So that a robot's waist can turn more than a full circle and still be stopped, a loose piece is pushed round a ring track until it meets a fixed stop. The track runs from radius 90 to 116 mm about the waist axis and is 43 mm high from its floor to the turning shoulder above. Its outer wall stands at 116 only for the lowest 11 mm; above that it is left as cast and slopes out to radius 120. The fixed stop's urethane buffers lie in the lower half of that height and the shoulder's in the upper half; both sets are 23 x 19 mm, are centred on radius 103 and reach 34° either side of their stop's middle. Contact must come at 242° each way under a push of 3.8 kN, the track is dry and can't be greased in service, and 200 are needed a year.

The stopping angle sets the length. At 242° the two stops' middles are 118° apart, so half is 59°; less the 34° that a stop and its buffer take, the slider reaches 25° each side of its own middle.

It slides dry, so I choose acetal, milled from a block. It runs from radius 90.5 to 115.5, which leaves 0.5 mm at the inner wall and at the upright foot of the outer one.

The buffers push at different heights, one low and one high. A slider 42 mm tall covers both faces fully and has 1 mm under the shoulder, so floor and shoulder keep it from tipping far. The ends are cut flat and square to the buffers. About 390 mm² of buffer bears on each, which makes 10 MPa, well within acetal.

Because the piece is curved, the two end forces also press it outward, and its long outer face spreads that on the track's wall. The ends push along lines 32° off the middle's tangent, so 3.8 kN on each gives 4.0 kN outward. Only the wall's lowest 11 mm can take it, over a width of about 100 mm. The shoulder's buffer pushes above that band, so the top leans out about 2°, until the 1 mm under the shoulder is used up. The slider then bears only on the band's top edge, with about 40 N on each millimetre, which can dent the acetal. So the base must change: its casting needs more metal inside the outer wall, so that this can be cut upright at radius 116 up to the rim, 39 mm above the floor. The wall then backs the slider behind both buffers, at about 1 MPa. It needs no holes.

The model, in CadQuery:

```python
"""J1 stop slider."""

import math
import cadquery as cq

TRAVEL = {"J1": (-240, 240)}
TURRET_Z = 247
OVERRUN = 2  # degrees from the end of a range to its stop

TRACK_R = 103
TRACK_W = 26
TRACK_Z = 204
STOP1_BUFFER_L = 25
STOP1_HALF = 34  # degrees from the stop's middle to a buffer's face
SLIDER_HALF = (360 - TRAVEL["J1"][1] - OVERRUN) / 2 - STOP1_HALF
SLIDER_T = TURRET_Z - TRACK_Z - 1


def bow(radius, buffer_l, inner, outer, half):
    """A piece of a ring whose ends, at plus and minus half, lie flat against this stop's buffers."""
    # The angle from a buffer's face to its middle.
    lean = math.asin(buffer_l / 2 / radius)

    def corner(r, s):
        angle = s * (math.radians(half) + lean - math.asin(buffer_l / 2 / r))
        return (r * math.cos(angle), r * math.sin(angle))

    return (
        cq.Workplane("XY")
        .moveTo(*corner(inner, -1))
        .lineTo(*corner(outer, -1))
        .threePointArc((outer, 0), corner(outer, 1))
        .lineTo(*corner(inner, 1))
        .threePointArc((inner, 0), corner(inner, -1))
        .close()
    )


outline = bow(TRACK_R, STOP1_BUFFER_L, TRACK_R - TRACK_W / 2 + 0.5, TRACK_R + TRACK_W / 2 - 0.5, SLIDER_HALF)
thickness = SLIDER_T

result = outline.extrude(thickness)
```
